- Forms the left and front walls of a shaft round a solvent drain in a spin coater. A leak must drop to the bench and never reach the mains filter on the left.
- Datum, in mm: x = 0 at mid-shaft, y = 0 at the front, z = 0 at the floor pan's underside.
- Floor opening: x ±23.5, from y -1.5 to the rear.
- The shaft's right wall has a flat lap in front that carries this part: rear face at y 1.21, x -17 to 20.3, z 4.2 to 86.
- Drain joint: at x -8, y 23.3, 20 across. Its tube leaves to the rear.
- Deck underside: z 173.5. Filter can: side at x -24.5. Its screws end at y 84.
- No load but its own weight.
- 200 a year; our tumbler takes parts up to 300 mm.

A leak has to be walled off on two sides, so I fold both walls from one piece of 1.21 mm mild steel. The corner between them then has no seam for solvent to creep through. The part is laser cut, folded once and tumbled, which its 173 mm height allows. It is powder coated after welding to the right wall.

The walls start 1 mm below the pan. A drop running down them leaves from a free edge under the machine, not onto the floor inside. They end at z 172, 1.5 mm under the deck, so the deck can be laid on without touching them.

The left wall's outer face is at x -23. That leaves 0.5 mm to the floor opening and 1.5 mm to the filter can. It stops at y 83, 1 mm short of the filter's screws. The front wall is 43.3 mm wide and ends at x 20.3, where the lap's bend begins, so it lies flat for welding.

CAD program (CadQuery, mm):

```python
"""Drip guard. The left and front walls of a shaft round the drain joint and its tube, from under the pan to just below the deck; they part it from the mains filter."""

import cadquery as cq

SHEET = 1.21
BEND_R = 1.5
DRIP_GUARD_W = 46
DRIP_GUARD_L = 83
DRIP_GUARD_H = 172
DRIP_EDGE = 1

setback = BEND_R + SHEET
left, front, right = -DRIP_GUARD_W / 2, SHEET + setback, DRIP_GUARD_W / 2 - setback

guard = (
    cq.Workplane("XY", origin=(0, 0, -DRIP_EDGE))
    .moveTo(left, DRIP_GUARD_L)
    .lineTo(left, front)
    .tangentArcPoint((left + setback, SHEET), relative=False)
    .lineTo(right, SHEET)
    .lineTo(right, 2 * SHEET)
    .lineTo(left + setback, 2 * SHEET)
    .tangentArcPoint((left + SHEET, front), relative=False)
    .lineTo(left + SHEET, DRIP_GUARD_L)
    .close()
    .extrude(DRIP_GUARD_H + DRIP_EDGE)
)

result = guard
```
